- Hub for the main wheels of a 25 kg unmanned aircraft, free-running, without a brake.
- Tyre: foam rubber, 140 mm across and 32 mm wide, glued on a seat 72 mm across and 20 mm wide. It needs a shoulder on each side.
- Bearings: two flanged ball bearings, 8 x 16 x 5 mm, flange 18 x 1.1 mm, one in each end. Their flanges lie on the end faces, 24 mm apart and symmetric about the wheel's middle.
- The axle holds both bearings inward.
- Load: 530 N radially at touchdown, with some side load.
- Speed: about 2,300 rpm at 60 km/h.
- Outdoors, on wet and dusty strips.
- 60 a year.

A wheel that spins up to 2,300 rpm at touchdown should be light and run true, so bore and tyre seat are turned together from 6061-T6 bar. The hub is then dished on the mill, tumbled and anodised.

Solid, it would weigh over 250 g. I dish both sides from 10.5 to 34.8 mm radius and leave a 3 mm web in the middle, which takes out 73 cm³, or 196 g. What remains is about 60 g. Straight down, 530 N over 21 x 3 mm at the boss is only 8 MPa; side load bends the web much harder. If a drifting touchdown puts half of the 530 N sideways on the tread, its 70 mm lever makes 18.6 N m, and the web reaches about 160 MPa at the boss, where 6061-T6 yields at 276 MPa. A 1.5 mm web would save 14 g, but it would reach about 620 MPa, and yield at about 120 N of side load. The 3 mm web is still to be tested.

The rim is 1.2 mm thick under the tyre, with 2 mm shoulders that rise to 76 mm across. The boss keeps 2.5 mm of wall round the bearings. Its bore is 15.99 mm, a light press, and runs straight through, because the flanges stop the bearings. A 0.4 mm chamfer starts them square.

The model, in OpenSCAD:

```openscad
// Main hub.

$fn = 180;

LEAD_IN = 0.4;
HUB_D = 76;
HUB_SEAT = 72;
HUB_WIDTH = 24;
HUB_FLANGE = 2;
HUB_DISH = [10.5, 34.8];
HUB_WEB = 3;  // side load on the tread bends it
BEARING = [8, 16, 5];
HUB_BORE = BEARING[1] - 0.01;  // M7; the flanges and the axle hold the bearings both ways

half = HUB_WIDTH / 2;

module oblong(x0, x1, y0, y1) {
    translate([x0, y0]) square([x1 - x0, y1 - y0]);
}

// half section of the full-width ring, with a lead-in at both ends of the bore
module blank() {
    polygon([
        [HUB_BORE / 2 + LEAD_IN, -half],
        [HUB_D / 2, -half],
        [HUB_D / 2, half],
        [HUB_BORE / 2 + LEAD_IN, half],
        [HUB_BORE / 2, half - LEAD_IN],
        [HUB_BORE / 2, -half + LEAD_IN]
    ]);
}

rotate_extrude()
    difference() {
        blank();
        // seat between the flanges
        oblong(HUB_SEAT / 2, HUB_D, HUB_FLANGE - half, half - HUB_FLANGE);
        // dishes on both sides of the web
        oblong(HUB_DISH[0], HUB_DISH[1], HUB_WEB / 2, half + 1);
        oblong(HUB_DISH[0], HUB_DISH[1], -half - 1, -HUB_WEB / 2);
    }
```
